Under the fixed middle belt of a carton conveyor, the returning strand must be shielded from hands reaching in from below. The belt runs round a beam 40 mm wide and 80 mm high. Measured from the beam's axis, the strand is 32 mm wide and its lowest face is 53 mm down; each side of the beam has an 8 mm slot for M5 slot nuts, 20 mm down. Supports 48 mm long hold the beam every 1,375 mm, which leaves 1,327 mm free between two of them, and one guard fills each of two such bays. Near one end of each bay a gearbox stands under the beam, its top 80 mm below the beam's axis. It carries no load but its own weight, catches carton dust, and comes off from below for service. Twenty are made a year.

A trough that hangs from the beam's own slots needs no further brackets. It is made as two angles, each laser cut from 1.5 mm DC01 sheet, bent once and painted.

The walls lie against the beam's sides, 40 mm apart inside, which leaves 4 mm beside the belt. The floor is 61 mm below the beam's axis, so the strand runs 8 mm above it and has room to sag. At 1,320 mm long, the guard fits between the supports with 3.5 mm to spare at each end. In one piece it could not be taken off with the beam in place: its walls overlap the beam's sides by 36 mm, and the gearbox would stop it after a drop of 17.5 mm. So it is split along the middle of its floor into two angles with 1 mm between them; each has its own three screws and draws out sideways from under the strand. The slit is too narrow for a finger, but a little dust falls through it.

Each wall has three 6.6 mm holes, at the middle and 602 mm to either side, for M5 button screws; the extra clearance takes up bending errors. Both walls are 57 mm high, so the two angles are alike and are made to one drawing, forty a year. The model below is one of them; the other is the same piece turned end for end.

The part in OpenSCAD (millimetres):

```openscad
/*
Middle return guard: one of its two like angles.

The origin is the middle of the whole guard's floor, on its upper face, 61 under the beam's axis; Y runs along the beam, Z up.
The other angle is this one turned half round about Z.
SHAFT_Z (the beam's axis) and the RETURN heights are measured from the ground.
*/

$fn = 96;

CLEAR_6 = 6.6;
THIN = 1.5;
GRID = 40;
SLOT = GRID / 2;
SHAFT_Z = 872;
RETURN_FLOOR = 811;
RETURN_TOP = 868;
SLIT = 1;  // parts the floor, so that each angle draws out sideways
MIDDLE_GUARD_L = 1320;
MIDDLE_GUARD_SCREWS = [-602, 0, 602];
eps = 0.01;

function bend(r, angles) =
    [for (a = angles) [SLOT - THIN + r * cos(a), THIN + r * sin(a)]];

// Floor and wall in one bent sheet; the inside radius is one thickness.
module section() {
    step = 360 / $fn;
    top = RETURN_TOP - RETURN_FLOOR;
    polygon(concat(
        [[SLIT / 2, -THIN]],
        bend(2 * THIN, [-90 : step : 0]),
        [[SLOT + THIN, top], [SLOT, top]],
        bend(THIN, [0 : -step : -90]),
        [[SLIT / 2, 0]]
    ));
}

module drill(d, spots, depth) {
    for (spot = spots)
        translate(spot)
            rotate([0, 90, 0])
                translate([0, 0, -eps])
                    cylinder(d = d, h = depth + 2 * eps);
}

difference() {
    rotate([90, 0, 0])
        linear_extrude(height = MIDDLE_GUARD_L, center = true)
            section();
    drill(CLEAR_6, [for (y = MIDDLE_GUARD_SCREWS) [SLOT, y, SHAFT_Z - SLOT - RETURN_FLOOR]], THIN);
}
```
